Under a mower's spinning blades we want a skid that stays almost still on the grass, carries the head over bumps and keeps soil at least 8 mm below the blades.

Heights are from the blades' underside, radii from the spindle.
- A sealed ball bearing, 10 × 26 × 8 mm, hangs on the spindle from −6 to +2 mm.
- Three blades pivot at radius 85 mm and reach 116 mm. They can fold inwards to 54 mm.
- Their screw heads are 9.5 mm across and reach down to −4 mm. They must be reached, and taken out, from below with the skid in place.
- A domed cap closes the middle from below, out to radius 36 mm, with three 2.9 mm tapping screws on a 60 mm circle. It also keeps the bearing in.
- The blade disc spins above the skid. Its underside is at +2 mm from radius 58 mm outwards and at +11 mm inside radius 36 mm, where screw heads reach down to +8.8 mm.

The head rests on the skid with 5 N, or 15 N if its spring breaks, and roots can knock it sideways with 150 N. 1,200 a year.

A skid between blades and soil must be thin, stiff and smooth below. It is moulded in glass-filled nylon, with a 3 mm floor whose underside runs at −10 mm.

At 98 mm radius it covers the screw heads and leaves 18 mm of each blade free to cut. Over the last 5 mm the rim turns up by 2 mm, so it climbs roots and stubble and does not dig in; its top stays 5 mm below the blades. Its underside ends at −8 mm, which keeps soil under the edge just the 8 mm below the blades that is needed. A rise of 2.5 mm would let it come 0.5 mm nearer.

Stiffness comes from twelve ribs on the upper side. They fall from 6.5 mm high at the hub to 3.5 mm and end at 77 mm radius, 3 mm short of the screw heads, with room for blades that fold inwards. Three 13 mm holes at 85 mm radius let key and screw through.

The bearing presses up against a shoulder in a collar. Its 25.9 mm seat is bored after moulding, because a moulded bore would not hold the 0.1 mm press fit. Three small bosses take the cap's screws.

The model, in CadQuery:

```python
"""Free disc. A ribbed skid with an upturned rim."""

import math
import cadquery as cq

DISC_BEARING = (10, 26, 8)
SHOULDER = 4
PRESS_IN_PLASTIC = 0.1
BLADE_PIVOT_R = 85
FREE_R = 98
FREE_Z = -10
FREE_WALL = 3
FREE_BEARING_Z = -6
DOME_PCD = 60
FREE_LIP, FREE_RIBS, FREE_RIB_T = (5, 2), 12, 1.8  # the upturned rim: width, rise (more would let soil within 8 mm of the blades)
FREE_RIB_TOP = [(15, -0.5), (50, -2.5), (75, -3.5)]  # radius and height: the ribs end inside the blade screws' circle


def polar(r, degrees):
    return r * math.cos(math.radians(degrees)), r * math.sin(math.radians(degrees))


def circle_of(pcd, count, start=0):
    return [polar(pcd / 2, start + k * 360 / count) for k in range(count)]


def bearing_seat(bearing):
    """The diameters of a bearing's seat in plastic, and of the shoulder behind it."""
    return bearing[1] - PRESS_IN_PLASTIC, bearing[1] - SHOULDER


LEAD_IN = 0.5
BLADE_PIVOTS = circle_of(2 * BLADE_PIVOT_R, 3)
FREE_ACCESS = 13  # holes to reach the blade screws

(seat, shoulder), top, face, (lip, rise) = (d / 2 for d in bearing_seat(DISC_BEARING)), FREE_BEARING_Z + DISC_BEARING[2], FREE_Z + FREE_WALL, FREE_LIP
(root, high), (end, _), half = FREE_RIB_TOP[0], FREE_RIB_TOP[-1], FREE_RIB_T / 2

rib = (
    cq.Workplane("YZ")
    .workplane(offset=root)
    .polyline([(-half, face), (half, face), (half - 0.1, high), (0.1 - half, high)])
    .close()
    .extrude(FREE_R)
    .intersect(
        cq.Workplane("XZ")
        .polyline([(root, face), (end + 2, face), *FREE_RIB_TOP[::-1]])
        .close()
        .extrude(FREE_RIB_T, both=True)
    )
)

part = (
    cq.Workplane("XZ")
    .polyline([
        (seat + LEAD_IN, FREE_Z), (FREE_R - lip, FREE_Z), (FREE_R, FREE_Z + rise), (FREE_R - 0.06, face + rise),
        (FREE_R - lip, face), (seat + 3.2, face), (seat + 2.9, top + 2),
        (shoulder, top + 2), (shoulder, top), (seat, top), (seat, FREE_BEARING_Z),
    ])
    .close()
    .revolve(360, (0, 0), (0, 1))
)
for k in range(FREE_RIBS):
    part = part.union(rib.rotate((0, 0, 0), (0, 0, 1), (180 + k * 360) / FREE_RIBS))
for x, y in circle_of(DOME_PCD, 3, 60):
    part = part.union(cq.Workplane(obj=cq.Solid.makeCone(3.3, 3.1, 6, pnt=cq.Vector(x, y, face))))

part = (
    part.copyWorkplane(cq.Workplane("XY", origin=(0, 0, top + 2)))
    .pushPoints(circle_of(DOME_PCD, 3, 60))
    .hole(2.3)
    .copyWorkplane(cq.Workplane("XY", origin=(0, 0, top + 2)))
    .pushPoints(BLADE_PIVOTS)
    .hole(FREE_ACCESS)
)

result = part
```
